A small scanner motor swings a mirror with a magnet that needs a shaft end on each side; both ends should be one part, 800 a year. The magnet is 10 mm in diameter, magnetised across, with a tongue 4 mm wide and 0.9 mm long on each end face, and turns inside a coil of 13.4 mm bore. Measured from the bearing's inner face, outward, come a 5 x 13 x 4 mm ball bearing, then at the front a mirror mount of 5.03 mm bore with a 2 mm cross pin at 6.5 mm, parallel to the tongue, or at the rear a sensor vane that needs a flat 2 mm off the axis, parallel to the pin, over the last 1.8 mm before the end at 9.5 mm. Peak torque is 0.15 N m, reversing constantly, and the mirror's angle must not slip.

One part with both the pin hole and the flat serves either end, so there is one program and one stock item.

The magnet is bonded into a cup 5 mm deep, 12 mm outside and 10.03 mm inside. That leaves 0.7 mm to the coil all round. A 4.04 mm slot across the cup takes the tongue, so the angle does not rest on the glue alone.

The stainless 303 is practically non-magnetic; a magnetic steel cup would short part of the magnet's cross field. It also turns easily.

The journal is ground to 5.005 mm for a light press in the bearing, against a 6.5 mm collar that touches only the inner ring. The cup is finished with the part held by its ground journal, since any error between them makes the mirror wobble. The cross hole is reamed 0.02 mm under size to grip the pin. Shear from 0.15 N m is about 9 MPa beside the cross hole.

The model, in build123d:

```python
"""Stub shaft."""

import math
from collections import namedtuple
from build123d import *

DOWEL_GRIP = 0.02
SLOT_PLAY, SLOT_SPARE, SLOT_DEEPER = 0.02, 1, 0.5  # a dowel's room in its slot: across, each way along, and under its end
FACES = {"+X": (1, 0, 0), "-X": (-1, 0, 0), "+Y": (0, 1, 0), "-Y": (0, -1, 0), "+Z": (0, 0, 1), "-Z": (0, 0, -1)}
Holes = namedtuple("Holes", "kind d face level places depth through pitch head_d head_depth", defaults=(True, 0, 0, 0))


def reamed(d, face, level, places, depth, through=False):
    return Holes("reamed", d, face, level, places, depth, through)


def pinned(d, face, level, places, depth, through=False):
    """Reamed under size, to grip a dowel."""
    return reamed(d - DOWEL_GRIP, face, level, places, depth, through)


def hole_and_slot(pair):
    """For a pair that goes over two dowels: the reamed hole, and the outline of the slot."""
    (first, second), r = [complex(*p) for p in pair.places], (pair.d + SLOT_PLAY) / 2
    along = (second - first) / abs(second - first)
    corners = [second + along * complex(a, b) for a, b, _ in oblong(*both(r + SLOT_SPARE), *both(r))]
    return pair._replace(kind="reamed", places=pair.places[:1]), [(c.real, c.imag, r) for c in corners]


def both(half, middle=0):
    return (middle - half, middle + half)


def oblong(a0, a1, b0, b1, r=0):
    return [(a0, b0, r), (a1, b0, r), (a1, b1, r), (a0, b1, r)]


BELL_LIP = 2.5
GALVO_BEARING, STUB_D = (5, 13, 4), 5.005  # 695, on a journal ground to k5
MAGNET_D = 10
CUP_D = 12
CUP_DEPTH = 5
CUP_FLOOR = 3.25
COLLAR_D = 6.5
STUB_L = 9.5
CUP_BORE, TONGUE_W, TONGUE_L, FLAT_Y = MAGNET_D + 0.03, 4, 0.9, 2
STUB_Z = BELL_LIP + GALVO_BEARING[2]  # from the bearing's inner face, at z = 0, outward (toward -z) to the cross pin
PIN_D = 2
CUP_SLOT = (*both(CUP_D / 2), *both(TONGUE_W / 2 + 0.02), CUP_FLOOR - TONGUE_L - 0.1, CUP_FLOOR + CUP_DEPTH)
STUB_FLAT = (*both(STUB_D / 2), FLAT_Y, FLAT_Y + 1, -STUB_L, 2 - STUB_L)
STUB_HOLES = {"pin": pinned(PIN_D, "+X", STUB_D / 2, [(0, -STUB_Z)], STUB_D, True)}
Turned = namedtuple("Turned", "outside inside", defaults=((),))
STUB = Turned(
    [(STUB_D - 0.6, -STUB_L), (STUB_D, 0.3 - STUB_L), (STUB_D, 0), (COLLAR_D, 0), (COLLAR_D, 1), (CUP_D, 1), (CUP_D, CUP_FLOOR + CUP_DEPTH)],
    [(0, CUP_FLOOR), (CUP_BORE, CUP_FLOOR), (CUP_BORE, CUP_FLOOR + CUP_DEPTH)])


def segments(points):
    """A closed outline of corners (x, y) or (x, y, radius), as lines (start, end) and arcs (start, end, centre, turn)."""
    corners = []
    for k, p in enumerate(points):
        here, before, after = (complex(*q[:2]) for q in (p, points[k - 1], points[(k + 1) % len(points)]))
        if len(p) < 3 or not p[2]:
            corners.append((here, here))
            continue
        come, go = (here - before) / abs(here - before), (after - here) / abs(after - here)
        angle = math.atan2((go / come).imag, (go / come).real)
        back, turn = p[2] * math.tan(abs(angle) / 2), math.copysign(1, angle)
        corners.append((here - come * back, here + go * back, here - come * back + come * 1j * turn * p[2], turn))
    path = []
    for corner, following in zip(corners, corners[1:] + corners[:1]):
        if len(corner) > 2:
            path.append(corner)
        if abs(following[0] - corner[1]) > 1e-6:
            path.append((corner[1], following[0]))
    return path


def outline(points):
    """The sketch of such an outline."""
    with BuildSketch() as sketch:
        with BuildLine():
            for start, end, *arc in segments(points):
                ends = (start.real, start.imag), (end.real, end.imag)
                if arc:
                    RadiusArc(*ends, -arc[1] * abs(start - arc[0]))
                else:
                    Line(*ends)
        make_face()
    return sketch.sketch


def block(x0, x1, y0, y1, z0, z1, mode=Mode.ADD):
    with Locations((x0, y0, z0)):
        Box(x1 - x0, y1 - y0, z1 - z0, align=Align.MIN, mode=mode)


def spin(profile, mode=Mode.ADD):
    """Revolves a closed profile of (diameter, z) about z."""
    revolve(Plane.XZ * outline([(p[0] / 2, *p[1:]) for p in profile]), Axis.Z, mode=mode)


def turn(piece):
    """The body of a turned piece, solid or with its bore."""
    top = [] if piece.inside else [(0, piece.outside[-1][1])]
    bottom = [] if piece.inside and piece.inside[0][0] else [(0, piece.outside[0][1])]
    spin([*piece.outside, *top, *reversed(piece.inside), *bottom])


def mouths(holes):
    """Where the holes enter the piece."""
    return [{"X": (holes.level, a, b), "Y": (a, holes.level, b), "Z": (a, b, holes.level)}[holes.face[1]] for a, b in holes.places]


def seats(holes, *frames, sink=None):
    """Where the heads of the screws in these holes bear, for each placed copy of the piece."""
    down = holes.head_depth if sink is None else sink
    return [frame * Plane(p, z_dir=FACES[holes.face]).location * Pos(0, 0, -down) for frame in frames or [Pos()] for p in mouths(holes)]


def pilot(holes):
    """Diameter and depth that are drilled before a tap or a reamer."""
    if holes.kind == "tapped":
        return round(holes.d - holes.pitch + 0.001, 1), holes.depth + (0 if holes.through else 2 * holes.pitch)
    return round(holes.d - 0.2, 1), holes.depth + (0 if holes.through else 0.7)


def drill(*patterns):
    """Cuts hole patterns; threads are plain, at their major diameter."""
    for holes in patterns:
        if holes.kind == "located":
            holes, slot = hole_and_slot(holes)
            plane = {"X": Plane.YZ.offset(holes.level), "Y": Plane.XZ.offset(-holes.level), "Z": Plane.XY.offset(holes.level)}[holes.face[1]]
            extrude(plane * outline(slot), amount=holes.depth + SLOT_DEEPER, dir=-Vector(FACES[holes.face]), mode=Mode.SUBTRACT)
        r, head = holes.d / 2, holes.head_d / 2
        if holes.head_depth:
            side = [(head, 0), (head, -holes.head_depth), (r, -holes.head_depth)]
        else:
            side = [(head, 0), (r, r - head)] if head else [(r, 0)]
        side.append((r, -holes.depth))
        if holes.kind in ("tapped", "reamed") and not holes.through:
            d, depth = pilot(holes)
            side += [(d / 2, -holes.depth), (d / 2, -depth)]
        cutter = Solid.revolve((Plane.XZ * outline([(0, 0), *side, (0, side[-1][1])])).face(), 360, Axis.Z)
        add([place * cutter for place in seats(holes, sink=0)], mode=Mode.SUBTRACT)


with BuildPart() as stub:
    turn(STUB)
    for cut in (CUP_SLOT, STUB_FLAT):
        block(*cut, mode=Mode.SUBTRACT)
    drill(*STUB_HOLES.values())

result = stub.part
```
